Drinks spilt in a delivery robot's bin must be caught below its floor. Datum: the centre of the drain opening, on the floor's underside; y to the rear.

- The ABS floor has an opening 172 × 264 mm (y), corner radius 34.
- A loose grate, 171 × 263 mm, lies in the opening and needs a ledge level with the floor's underside. It carries 100 N.
- Two rubber feet, 20 mm across, at x ±50, y −102, have their tops 37 mm below the datum. They should bear part of the load.
- From 6 mm below the datum downward, door parts sweep everything beyond 168 mm from a vertical axis at y 26.
- Hold 0.5 litre while the robot brakes at 1.2 m/s².
- No leaks onto the electronics below; wiped out by hand from above.
- 1,200 a year.

A tray with a flange answers most of this. It is moulded in ABS, so that it bonds to the ABS floor with the same adhesive joint all round and needs no screws or gasket.

The flange is 2.5 mm thick and measures 192 × 284 mm. Its outer 10 mm is the bond. The strip inside the opening is the grate's ledge.

The tray is 164 × 256 mm and 37 mm deep, so its bottom rests on the feet. With 30 mm corners it stays within 165 mm of the door's axis, clear of the sweep. Inside, 159 × 251 × 34.5 mm less the corners holds about 1.3 litres. Braking at 1.2 m/s² tilts the surface by 0.122 × 251 = 31 mm, which costs the tray by itself about 0.6 litre, so more than 0.5 stays in.

Walls are 2.5 mm thick with 2 degrees of draft. Inside radii of 27.5 mm at the corners and 5.5 mm at the bottom let a cloth reach everywhere.

The model, in CadQuery:

```python
"""Sump. Its flange is bonded under the bin's floor and carries the grate; with the bin's loose mat and the grate out, it is wiped through the door.

Origin on the door's axis, level with the flange's top; the brief's datum lies at y = -26.
"""

import cadquery as cq

SUMP, SUMP_Y, SUMP_CORNER, SUMP_WALL = (164, 256, 37), -26, 30, 2.5
SUMP_FLANGE = 14


def sump_outline(grow):
    outline = (
        cq.Sketch()
        .rect(SUMP[0] + 2 * grow, SUMP[1] + 2 * grow)
        .vertices()
        .fillet(SUMP_CORNER + grow)
        .reset()
    )
    return cq.Workplane("XY", origin=(0, SUMP_Y, 0)).placeSketch(outline)


def sump_form(depth=0.0):
    return (
        sump_outline(-depth)
        .extrude(-(SUMP[2] - depth), taper=2)
        .faces("<Z")
        .edges()
        .fillet(8 - depth)
    )


sump = (
    sump_outline(SUMP_FLANGE)
    .extrude(-SUMP_WALL)
    .union(sump_form())
    .cut(sump_form(SUMP_WALL))
)
flange_underside = sump.faces("|Z").faces(">Z[-2]").val()
sump = sump.newObject(flange_underside.innerWires()[0].Edges()).fillet(1)

result = sump
```
